An air muscle in a wearable arm lifter pulls a 2 mm wire that leaves through the top of the muscle's metal head. We need the piece that closes this head and stops the wire's end fitting. Heights count from the head's top face.

- The head has an M10 x 1.5 thread, 15 mm deep.
- The end fitting's tube, 5.8 mm outside and slit 2.5 mm wide down one side, must come to rest 13 mm below the datum. A spring of 7.4 mm outside and 6.2 mm inside diameter bears on the same face.
- The pull is 750 N, upward.
- The wire's swaged barrel, 4.5 mm thick, must pass through the piece.
- The piece goes in and out through a 15 mm hole in the tray above. Above the datum, 8 mm is free.
- It is removed at each cable change.
- 20 a year.

The pull arrives at the lower end and has to reach the head's thread, so the lid is a hollow M10 screw, turned from brass and nickel plated. It reaches 13 mm down, which puts its end face where the fitting must stop.

Ten millimetres of full thread share the 750 N over roughly 130 mm², about 6 MPa, so the lid needn't be tight to hold.

The bore is 4.7 mm and lets the 4.5 mm barrel through. Against the 5.8 mm tube that leaves a ring 0.55 mm wide to bear on, loaded to about 100 MPa. A larger bore would cost bearing area directly. The end face is 8 mm across, so it carries the whole spring too.

The head is 14 mm across, to pass the 15 mm hole, and 4 mm high, half of the free height. A relief under it lets the lid screw right home.

With a smooth round head, no tool could turn the lid through the 15 mm hole, and it couldn't be changed with the cable as it must. So a slot 2 mm wide and 2 mm deep is milled right across its top, for a forked key that straddles the wire. The 2 mm of head left under the slot carry none of the pull, which goes into the thread below.

CAD program (build123d, mm):

```python
"""Head lid."""

from build123d import *

LID_D, LID_HEAD, LID_LONG, LID_HOLE = 14, 4, 13, 4.7
SLOT_WIDE, SLOT_DEEP = 2, 2  # for a forked key that straddles the wire


def turned(*points):
    """Half section of a round piece, as (radius, z)."""
    with BuildSketch(Plane.XZ) as section:
        Polygon(*points, align=None)
    return section.sketch


def stud(d, long, root):
    """A thread with its lead-in and relief, hanging from z = 0."""
    return [(d / 2 - 1, -long), (d / 2, 1 - long), (d / 2, -2), (root / 2, -2), (root / 2, 0)]


LID_ROOT = 7.8

with BuildPart() as lid:
    revolve(turned((LID_HOLE / 2, -LID_LONG), *stud(10, LID_LONG, LID_ROOT), (LID_D / 2, 0), (LID_D / 2, LID_HEAD), (LID_HOLE / 2, LID_HEAD)), Axis.Z)
    with Locations((0, 0, LID_HEAD)):
        Box(2 * LID_D, SLOT_WIDE, SLOT_DEEP, align=(Align.CENTER, Align.CENTER, Align.MAX), mode=Mode.SUBTRACT)

result = lid.part
```
